Fixed in the side wall of a measuring station, this part turns the rotation of a stainless 3/8-80 spindle into a feed of 25 mm, with at most 7.5 µm of axial play. Distances run outward from the wall's outer seat, which is 36 mm across with a 16 mm hole and three M3 threads on a 26 mm circle: a collar on the spindle must stop at −4.5 mm and the spindle's 14 mm shoulder at +18 mm, while the dial, with an 18 mm recess, moves its open end between 31.5 and 6.5 mm and the recess's floor between 58.5 and 33.5 mm. It carries 45 N of outward thrust and a dial of about 230 g overhung by some 40 mm, a hard twist of 2.6 N m can press either stop with up to 3 kN, dust must be kept off the greased thread, and 100 are made a year.

Play decides this part, so the thread is lapped together with its spindle and the two stay a pair. A play of 0.01 mm gives 0.01 × tan 30° = 5.8 µm along the axis. Bronze suits the stainless spindle and laps well; the nut is turned.

The thread is 22.5 mm long, about 70 turns, and its ends are the two stop faces. Stop forces therefore close between spindle and nut, and of a hard twist the flange screws see only the torque, 2.6 N m / 13 mm / 3 = 67 N each. A 15.97 mm spigot centres the nut in the wall.

The flange is 3.5 mm thick, which leaves 3 mm to the dial at the end of its stroke. A 3 mm cap head would fill that, so the screws are countersunk.

Beyond the thread a 17 mm barrel runs on to 32.5 mm. It still reaches 1 mm into the dial when that is fully out and clears its floor by 1 mm when in, so the thread stays covered. Its 14.5 mm bore lets the shoulder in.

The part in FreeCAD (millimetres):

```python
"""Spindle nut."""

import math

import FreeCAD as App
import Part
from FreeCAD import Vector

CLEAR = {2.5: 2.9, 3: 3.4, 4: 4.5}
EDGE = 0.3
PLAY = 0.03
SCREW_D = 9.525
SPIGOT_D, SPIGOT_L, BARREL_D, NUT_L = 16, 4.5, 17, 22.5
SHROUD_BORE, SHROUD_L = 14.5, 14.5  # the barrel runs on into the dial and covers the thread
BARREL_END = NUT_L - SPIGOT_L + SHROUD_L
FLANGE_D, FLANGE_T, FLANGE_SINK, NUT_PCD = 35, 3.5, 6.72, 26
NUT_HOLES = [(NUT_PCD / 2 * math.cos(math.radians(a)), NUT_PCD / 2 * math.sin(math.radians(a)))
             for a in (0, 120, 240)]

# Half section as (radius, height), with the chamfers drawn in
spigot_r = (SPIGOT_D - PLAY) / 2
section = [
    (SCREW_D / 2, -SPIGOT_L),
    (spigot_r - EDGE, -SPIGOT_L),
    (spigot_r, -SPIGOT_L + EDGE),
    (spigot_r, 0),
    (FLANGE_D / 2 - EDGE, 0),
    (FLANGE_D / 2, EDGE),
    (FLANGE_D / 2, FLANGE_T - EDGE),
    (FLANGE_D / 2 - EDGE, FLANGE_T),
    (BARREL_D / 2, FLANGE_T),
    (BARREL_D / 2, BARREL_END - EDGE),
    (BARREL_D / 2 - EDGE, BARREL_END),
    (SHROUD_BORE / 2, BARREL_END),
    (SHROUD_BORE / 2, BARREL_END - SHROUD_L),
    (SCREW_D / 2, BARREL_END - SHROUD_L),
]
points = [Vector(r, 0, z) for r, z in section]
profile = Part.Face(Part.makePolygon(points + points[:1]))
nut = profile.revolve(Vector(0, 0, 0), Vector(0, 0, 1), 360)

# Screw holes through the flange, with 90 degree countersinks
for x, y in NUT_HOLES:
    nut = nut.cut(Part.makeCylinder(CLEAR[3] / 2, FLANGE_T, Vector(x, y, 0)))
    nut = nut.cut(Part.makeCone(0, FLANGE_SINK / 2, FLANGE_SINK / 2, Vector(x, y, FLANGE_T - FLANGE_SINK / 2)))

result = nut
Part.show(result)
```
